A soft robot finger, moulded in very soft silicone, bends when thin cords pull at its tip. The cords need something firm to pull on, moulded into the finger.

Where it sits, the finger is 17 mm across. Four braided cords, 0.5 mm thick, arrive parallel to the axis within a few degrees. They lie 5.5 mm from it, at 45°, 135°, 225° and 315°. Each ends in a knot about 1.6 mm wide on the far side. If a motor stalls, one cord pulls with about 100 N.

Beyond this piece the finger runs on into a soft point, drawn 15 mm across where it starts, which must not come off in someone's hair. No hard edge may stand out of the silicone's outline. Two fingers per hand make 2,000 a year.

The pull must spread over the soft silicone, so the piece is a disc as wide as the finger allows: 17 mm, flush with its outline on the side where the cords arrive. On the knots' side it is not flush as drawn: the soft point starts only 15 mm wide, so the disc's hard edge stands out by 1 mm all round. The finger's designer is therefore asked to start the soft point 17 mm wide, in the drawing and in the mould, before any fingers are moulded. A 15 mm disc would hide its edge too, but it would press on a quarter less silicone. Laser-cut 5052 sheet, 1.5 mm thick, is enough. Under a 1.6 mm knot, 100 N shears π × 1.6 × 1.5 = 7.5 mm², which is 13 MPa. The disc is tumbled, so that its edges cut neither cords nor silicone.

The four cord holes are 0.8 mm. The cord passes easily, and the knot, twice as wide, can't follow. They are drilled, since they are smaller than the sheet is thick.

A 5.5 mm hole in the middle lets the silicone run through during moulding. The neck that forms there ties the soft point to the finger without relying on a bond to the metal. Between this hole and the cord holes 2.35 mm of metal remains, and 2.6 mm to the rim.

The part in CadQuery (millimetres):

```python
"""Tip disc."""

import cadquery as cq

FINGER_TIP = 17
SHEET = 1.5
TENDON_TIP = 5.5
TENDON_HOLE = 0.8
TIP_NECK = 5.5

DIAGONALS = (45, 135, 225, 315)

result = (
    cq.Workplane("XY")
    .circle(FINGER_TIP / 2)
    .circle(TIP_NECK / 2)
    .polarArray(TENDON_TIP, DIAGONALS[0], 360, 4)
    .circle(TENDON_HOLE / 2)  # half as wide as a knot
    .extrude(SHEET)
)
```
